Make the lower door drives of our delivery robot removable: one plate carries everything that works a leaf and drops out below its 3 mm deck. Two per robot, 6,000 a year; ideally one part for both hands.

Datum: motor shaft, x outboard, y forward.
- Motor on top: M3 screws at (±9, 8) and (±9, -25); a 14.5 mm hub collar turns in the plate.
- Lock on top: M12 × 1 nose at (-44.1, 41.8).
- Sensors: M5 × 0.5 at (-37.2, 25.3) and (22, 39.3).
- Press-in crank stops, 7.1 mm holes: (-67.4, 34.2) and (35.2, 43.3).
- Hangs by M4 screws from spacers flush with the deck's top, at (-40, -22), (-10, 48) and (25, 23).

The deck's window will follow your outline and run on behind it, but a door shaft's bush at (88, -24) stays in the deck. The lock takes 87 N sideways. Wires need a tie point.

Every item here is bolted, screwed or pressed into one flat plane, so a plain laser-cut plate does the job. It is 5052-H32 aluminium, 3 mm thick like the deck, and so lies flush in its window.

With no bends and only through holes, the plate turned over serves the other hand.

The outline, 121 × 88 mm overall, follows the holes and leaves at least 4 mm of metal outside each one. It stays well short of the door shaft's bush. A small window also takes less out of the deck.

Lock and sensors screw straight into tapped holes. Three millimetres give three turns of M12 × 1 and six of M5 × 0.5, so the sensors' height can be set by turning them. The lock's 87 N bears on 12 × 3 mm, or 2.4 MPa.

The hub's hole is 15.3 mm, which leaves 0.4 mm all round the collar. Two slots beside (-30, -3) take a cable tie.

CAD program (FreeCAD, mm):

```python
"""Drive plate. Lies flush in the deck's window and hangs on three spacers. It comes out downward with motor, crank, lock and sensors. Drawn for the right hand: x = 0 is the robot's middle, z = 0 the plate's underside, and the motor shaft stands at (118, 103)."""

import math
import FreeCAD as App
import Part
from FreeCAD import Vector


def turned(x, y, angle):
    """The vector (x, y), turned about z by angle in degrees."""
    return App.Rotation(Vector(0, 0, 1), angle).multVec(Vector(x, y, 0))


DECK_T = 3
SHAFT_AT = Vector(206, 79, 0)
ARM_L = 59
ARM_ANGLE = 118
LUG_SPAN = 158
LUG_ANGLE = 13
CRANK_AT = Vector(118, 103, 0)
CRANK_W = 12
CRANK_SWING = 85
ARM_PIN = SHAFT_AT + turned(ARM_L, 0, ARM_ANGLE)
CRANK_PIN = ARM_PIN + turned(-LUG_SPAN, 0, -LUG_ANGLE)
CRANK_ANGLE = math.degrees(math.atan2(CRANK_PIN.y - CRANK_AT.y, CRANK_PIN.x - CRANK_AT.x))
END_SENSORS = [CRANK_AT + turned(45, 0, CRANK_ANGLE - turn) for turn in (0, CRANK_SWING)]
CRANK_STOP_D = 7.1  # a push on a shut or open leaf goes into a stop and spares the gears
CRANK_STOPS = [CRANK_AT + turned(out, side * (CRANK_W + CRANK_STOP_D + 0.1) / 2, CRANK_ANGLE - turn) for out, turn, side in ((75, 0, 1), (55, CRANK_SWING, -1))]
BOLT_D = 6
LOCK_NOSE = (12, 6)
BOLT_PLAY = 0.8  # between bolt and shut crank, so that the bolt drops freely behind the cut edge
BOLT_AT = CRANK_AT + turned(60, -(CRANK_W + BOLT_D) / 2 - BOLT_PLAY, CRANK_ANGLE)  # a pull on a shut leaf goes into this bolt
HUB_COLLAR = (14.5, 5)
MOTOR_HOLES = [(u, v) for u in (-25, 8) for v in (-9, 9)]
DRIVE_PLATE = [(70, 127, 4), (41, 127, 4), (41, 160, 6), (162, 160, 6), (162, 136, 10), (138, 110, 10)]  # carries all that works a lower leaf
DRIVE_REAR = 72
DRIVE_SPACERS = [(78, 81), (108, 151), (143, 126)]
DRIVE_TIE = (88, 100)
SIDES = (1, -1)


def outline(corners):
    """A face through corners (u, v, radius)."""
    spots = [Vector(u, v, 0) for u, v, _ in corners]
    bends = []
    for k, (_, _, radius) in enumerate(corners):
        tip = spots[k]
        a = (tip - spots[k - 1]).normalize()
        b = (spots[(k + 1) % len(spots)] - tip).normalize()
        turn = a.getAngle(b)
        leg = radius * math.tan(turn / 2)
        middle = tip + (b - a).normalize() * (radius / math.cos(turn / 2) - radius)
        bends.append((tip - a * leg, middle, tip + b * leg))
    edges = []
    for before, bend in zip(bends[-1:] + bends, bends):
        edges.append(Part.LineSegment(before[-1], bend[0]).toShape())
        edges.append(Part.Arc(*bend).toShape())
    return Part.Face(Part.Wire(edges))


def bores(points, d, depth):
    """Round holes upward from the points."""
    return [Part.makeCylinder(d / 2, depth, at) for at in points]


def tie_bridges(points):
    """Two slots beside each point, for a cable tie."""
    r, h = 2, 2.5
    slot = Part.Face(Part.Wire([
        Part.LineSegment(Vector(r, -h, 0), Vector(r, h, 0)).toShape(),
        Part.Arc(Vector(r, h, 0), Vector(0, h + r, 0), Vector(-r, h, 0)).toShape(),
        Part.LineSegment(Vector(-r, h, 0), Vector(-r, -h, 0)).toShape(),
        Part.Arc(Vector(-r, -h, 0), Vector(0, -h - r, 0), Vector(r, -h, 0)).toShape(),
    ]))
    return [slot.translated(Vector(u + s * 4.5, v, -5)).extrude(Vector(0, 0, 10)) for u, v in points for s in SIDES]


def motor_screws():
    return [CRANK_AT + Vector(v, u, 0) for u, v in MOTOR_HOLES]


def door_drive_holes():
    return (
        bores([CRANK_AT], HUB_COLLAR[0] + 0.8, DECK_T)
        + bores([BOLT_AT], LOCK_NOSE[0], DECK_T)
        + bores(motor_screws(), 3.4, DECK_T)
        + bores(END_SENSORS, 5, DECK_T)
        + bores(CRANK_STOPS, CRANK_STOP_D, DECK_T)
    )


def drive_outline(rear):
    return outline([*DRIVE_PLATE, (DRIVE_PLATE[-1][0], rear, 6), (DRIVE_PLATE[0][0], rear, 6)])


plate = drive_outline(DRIVE_REAR).extrude(Vector(0, 0, DECK_T))
holes = door_drive_holes()
holes += bores([Vector(x, y, 0) for x, y in DRIVE_SPACERS], 4.5, DECK_T)
holes += tie_bridges([DRIVE_TIE])

result = plate.cut(holes)
Part.show(result)
```
